Fingers ring this counter bell by its button, which caps a vertical 2 mm push rod of spring wire (about 1200 MPa). From the rod's tip downward come a plain point, 1.5 mm across and 1.2 mm long, then M2 × 0.4 thread to 3.6 mm, then plain shank. The button's underside must sit 5.2 mm below the tip, the same each time it is refitted, and lands after a 6 mm stroke on a flat nut top 9.1 mm across with a 2.6 mm hole mouth. It has to take 50 N anywhere on top, even at the edge. The return mechanism can lift only 6 g, of which the rod is 1.3 g, so the button must stay under 4 g. Indoor use, golden finish that can be repolished; 3,000 a year.

Weight and the finger pull against each other. A disc 12.4 mm across gives the finger a pad, and a 5.5 mm neck below it keeps the mass to about 3.0 g. A lower flange with an 8.4 mm flat lands on the nut.

It is turned from free-cutting brass C360. The blind hole has a flat floor 5.2 mm up, which seats on the rod's point, so the height repeats without adjustment; 0.8 mm of metal remains above.

A slap at the edge bends the rod with 50 N × 6.2 mm = 310 N·mm. That is about 395 MPa in the plain shank, but would be about 920 MPa in the thread's core. So the first 2 mm of the hole is a close 2.02 mm socket. It supports the shank, and the rod's thread starts 1.6 mm inside. About 2 mm of thread engages above the socket.

CAD program (FreeCAD, mm):

```python
"""Button."""

import math

import FreeCAD as App
import Part
from FreeCAD import Vector

BUTTON_H = 6
SOCKET_D, SOCKET_H = 2.02, 2  # holds the rod's plain shank, which takes the bending of a slap on the button's edge
BUTTON_TAP, BUTTON_FLOOR = 4.6, 5.2  # screwed home, the floor seats on the rod's point
ROD_D = 2
ROD_PITCH = 0.4

core = (ROD_D - ROD_PITCH) / 2


def line(x1, z1, x2, z2):
    return Part.LineSegment(Vector(x1, 0, z1), Vector(x2, 0, z2)).toShape()


def arc(x1, z1, x2, z2, radius):
    """Minor arc that bulges to the left of its travel, or to the right if the radius is negative."""
    start, end = Vector(x1, 0, z1), Vector(x2, 0, z2)
    chord = end - start
    sag = abs(radius) - math.sqrt(radius**2 - (chord.Length / 2) ** 2)
    left = Vector(-chord.z, 0, chord.x) * (1 / chord.Length)
    middle = (start + end) * 0.5 + left * math.copysign(sag, radius)
    return Part.Arc(start, middle, end).toShape()


profile = Part.Wire([
    # the tapped hole, from its floor down to its mouth
    line(0, BUTTON_FLOOR, core, BUTTON_FLOOR),
    line(core, BUTTON_FLOOR, core, BUTTON_TAP),
    line(core, BUTTON_TAP, ROD_D / 2, BUTTON_TAP),
    line(ROD_D / 2, BUTTON_TAP, ROD_D / 2, 0),
    # the outside, from the foot up to the top
    line(ROD_D / 2, 0, 4.2, 0),
    line(4.2, 0, 4.4, 0.2),
    arc(4.4, 0.2, 3.3, 1.4, -1.4),
    arc(3.3, 1.4, 2.75, 2.1, 0.7),
    line(2.75, 2.1, 2.75, 3.5),
    arc(2.75, 3.5, 3.35, 4.1, 0.6),
    line(3.35, 4.1, 5.8, 4.1),
    arc(5.8, 4.1, 6.2, 4.5, -0.4),
    line(6.2, 4.5, 6.2, 5.5),
    arc(6.2, 5.5, 5.7, BUTTON_H, -0.5),
    line(5.7, BUTTON_H, 0, BUTTON_H),
    line(0, BUTTON_H, 0, BUTTON_FLOOR),
])

button = Part.Face(profile).revolve(Vector(0, 0, 0), Vector(0, 0, 1), 360)
button = button.cut(Part.makeCylinder(SOCKET_D / 2, SOCKET_H))

result = button
Part.show(result)
```
